Design one side plate of the posts that carry an aircraft's lift beams; an opposite plate shares the load. Positions are radius from the aircraft's centre and height above ground, in mm. The 100 mm square beam starts at 660, centred at height 812, with rivets at 676 and 820, heights 784 and 840, and a cable entry at 748, whose grommet is 46 mm across and stands on the beam's face. Ring faces lie at heights 503.3 and 1,128.7, with rivets at 653, 688, 723 and 758, 66 mm to the side of the beam's centreline. A cockpit wall, 561 out and at 60° to the beam, is riveted at heights 585, 630, 675 and 1,080, 251.8 mm from the wall's middle. Leg bolts are M12 at (780, 548) and M10 at (700, 638). Above 4.3 g the M10 must plough 17 mm inward and down, at up to 16 kN through a doubler. Cables need 40 mm passages at (730, 1,045) and (655, 1,072). The beam brings 735 N at radius 1,465. A duct wall stands at 843. Make 120 a year.

The plate must join a beam, two rings, a wall and a leg, so I fold all its joining faces from one 2 mm sheet of 5052-H32. Laser cutting places every hole in the flat, and four bends follow.

The top and bottom flanges meet the rings. The inner one bends only 60° to lie on the cockpit wall. A 16 mm lip stiffens the outer edge and ends at 839, 4 mm short of the duct wall.

The beam's moment is 735 N × 717 mm = 527 N m. Four rivets 77 mm from their centre take 1.7 kN each from it, and about 1.9 kN with the direct load. Bearing is 1,900 / (6.4 × 2) = 148 MPa, before the bond helps.

A 7 mm slot runs from the M10 hole, so the bolt must force its way along. Two round windows, 100 and 60 mm across, lighten the web above and below the beam.

CAD program (build123d, mm):

```python
"""Right cheek. One side of a post: it takes the beam and a leg's collars, and is riveted to both rings and a cockpit wall.
Drawn lying down: x is the radius from the aircraft's centre, y the height above ground, and z runs outward from the beam's side face."""

import math
from typing import NamedTuple
from build123d import *

SECTORS = 6
STEP = 360 / SECTORS
RIM_Z = 800
SKIN = 0.8


class Half(NamedTuple):
    """Deck or belly: its depth from the rim line, the radius of its duct lips, the straight collar that ends each lip,
    and its arcs from the rim inward (radius, slope of the normal at the end)."""
    depth: float
    lip: float
    collar: float
    arcs: tuple


DECK = Half(332, 55, 12, ((95, 52), (520, 74), (3400, 83.5)))
BELLY = Half(300, 30, 20, ((45, 50), (540, 74), (3200, 83.7)))
RING_T = 2.5
SHEET = 2
CHEEK_X = (640, 770, 835)  # ends of the flanges, outer edge
CHEEK_FLANGE, CHEEK_LIP = 20, 16
CHEEK_RIVETS, RIVET_V = (653, 688, 723, 758), 12
CHEEK_WINDOWS = ((735, 940, 100), (780, 685, 60))
RIVET_HOLE = 4.2
WALL_RIVET_Z = (585, 630, 675, 1080)
POWER_WAY, SIGNAL_WAY, WAY_D = (730, 1045), (655, 1072), 40
TUB = 560
TUB_T = 1
BEARER_WALL = 3
BEAM_W = 100
BEAM_WALL = 2
BEAM_RISE = 12
ROOT_RIVETS, ROOT_WINDOW = (144, 56), 54
BEAM_WAYS = (748, 970)
FOOT_AT, LEG_SPLAY = 1265, 41.5
LEG_BOLTS = (732, 852)
PLOUGH_W, PLOUGH_L = 7, 17
CLEAR = {3: 3.2, 4: 4.5, 5: 5.5, 6: 6.6, 8: 9, 10: 10.5, 12: 12.5}
DOME_RIVETS = {"Root rivet": (6.4, SHEET + BEAM_WALL), "Wall rivet": (4.8, TUB_T + SHEET),
               "Bearer rivet": (4.8, SHEET + BEARER_WALL), "Belly rivet": (4, SKIN + RING_T)}  # diameter, grip
BELLY_Z, DECK_Z = RIM_Z - BELLY.depth, RIM_Z + DECK.depth
FRAME_LOW, FRAME_HIGH = BELLY_Z + SKIN + RING_T, DECK_Z - SKIN - RING_T
BEAM_Z, BEAM_FACE = RIM_Z + BEAM_RISE, BEAM_W / 2
CUT = Mode.SUBTRACT


def sin(angle):
    return math.sin(math.radians(angle))


def cos(angle):
    return math.cos(math.radians(angle))


def polar(radius, angle):
    return Vector(radius * cos(angle), radius * sin(angle))


def arc(centre, radius, start, end):
    return Edge.make_three_point_arc(*[centre + polar(radius, a) for a in (start, (start + end) / 2, end)])


def lines(*points):
    return [Edge.make_line(p, q) for p, q in zip(points, points[1:])]


def grid(width, length, x=0, y=0):
    return [(x + i * width / 2, y + j * length / 2) for i in (-1, 1) for j in (-1, 1)]


def drill(holes):
    """Through holes along z: (x, y, diameter)."""
    return [Solid.make_cylinder(d / 2, 400, Plane((x, y, -200))) for x, y, d in holes]


def sized(points, diameter):
    return [(x, y, diameter) for x, y in points]


def rivet_hole(rivet):
    return DOME_RIVETS[rivet][0] + 0.15


def rod(diameter, start, along, length):
    return Solid.make_cylinder(diameter / 2, length, Plane(start, z_dir=along))


class Flange(NamedTuple):
    """Bent up from an edge of a sheet that lies on z = 0, to the right of start > end.
    legs: (angle, straight length); holes: (leg, along the edge, past the bend, diameter)."""
    start: tuple
    end: tuple
    legs: tuple
    holes: tuple = ()


def bend_radius(thickness):
    return math.ceil(thickness)


def knee(thickness):
    """Outside radius of a bend."""
    return bend_radius(thickness) + thickness


def flange(edge, thickness):
    along = Vector(edge.end) - Vector(edge.start)
    side = Plane(edge.start, along.cross(Vector(0, 0, 1)), -along)
    under, over, holes, point, heading = [], [], [], Vector(0, 0), 0
    for leg, (angle, length) in enumerate(edge.legs):
        radius = bend_radius(thickness) + thickness if angle > 0 else -bend_radius(thickness)
        centre, end = point + polar(radius, heading + 90), heading + angle
        for skin, r in ((over, radius - thickness), (under, radius)):
            root = centre + polar(r, end - 90)
            skin += [arc(centre, r, heading - 90, end - 90), Edge.make_line(root, root + polar(length, end))]
        holes += [side * rod(d, root + polar(v, end) - polar(1, end + 90) - Vector(0, 0, u), polar(1, end + 90), thickness + 2)
                  for on, u, v, d in edge.holes if on == leg]
        point, heading = root + polar(length, end), end
    section = Face(Wire([*under, *over, *lines((0, 0), (0, thickness)), *lines(under[-1] @ 1, over[-1] @ 1)]))
    return Solid.extrude(side * section, along) - holes


KNEE = knee(SHEET)
CHEEK_IN = (TUB + TUB_T + KNEE - (BEAM_FACE + KNEE) * sin(STEP / 2)) / cos(STEP / 2)
CHEEK_WAYS, ROOT_HOLES = (POWER_WAY, SIGNAL_WAY), grid(*ROOT_RIVETS, BEAM_WAYS[0], BEAM_Z)
LEG_POINTS = [(FOOT_AT - s * sin(LEG_SPLAY), s * cos(LEG_SPLAY)) for s in LEG_BOLTS]


def cheek_flanges():
    low, high, (near, far, edge) = FRAME_LOW + KNEE, FRAME_HIGH - KNEE, CHEEK_X
    return [Flange((near, low), (far, low), ((90, CHEEK_FLANGE),), tuple((0, x - near, RIVET_V, RIVET_HOLE) for x in CHEEK_RIVETS)),
            Flange((edge, low + 55), (edge, high - 55), ((90, CHEEK_LIP),)),
            Flange((far, high), (near, high), ((90, CHEEK_FLANGE),), tuple((0, far - x, RIVET_V, RIVET_HOLE) for x in CHEEK_RIVETS)),
            Flange((CHEEK_IN, high - 30), (CHEEK_IN, low + 30), ((90 - STEP / 2, CHEEK_FLANGE),),
                   tuple((0, high - 30 - z, RIVET_V, rivet_hole("Wall rivet")) for z in WALL_RIVET_Z))]


flanges = cheek_flanges()
with BuildPart() as cheek:
    with BuildSketch():
        Polygon(*(p for edge in flanges for p in edge[:2]), align=None)
        with Locations(Vector(LEG_POINTS[1]) - polar(PLOUGH_L / 2, LEG_SPLAY)):
            SlotCenterToCenter(PLOUGH_L, PLOUGH_W, LEG_SPLAY, mode=CUT)
    extrude(amount=SHEET)
    add(drill([*sized(ROOT_HOLES, rivet_hole("Root rivet")), (BEAM_WAYS[0], BEAM_Z, ROOT_WINDOW), (*LEG_POINTS[0], CLEAR[12]),
               (*LEG_POINTS[1], CLEAR[10]), *sized(CHEEK_WAYS, WAY_D), *CHEEK_WINDOWS]), mode=CUT)
    add([flange(edge, SHEET) for edge in flanges])

result = cheek.part
```
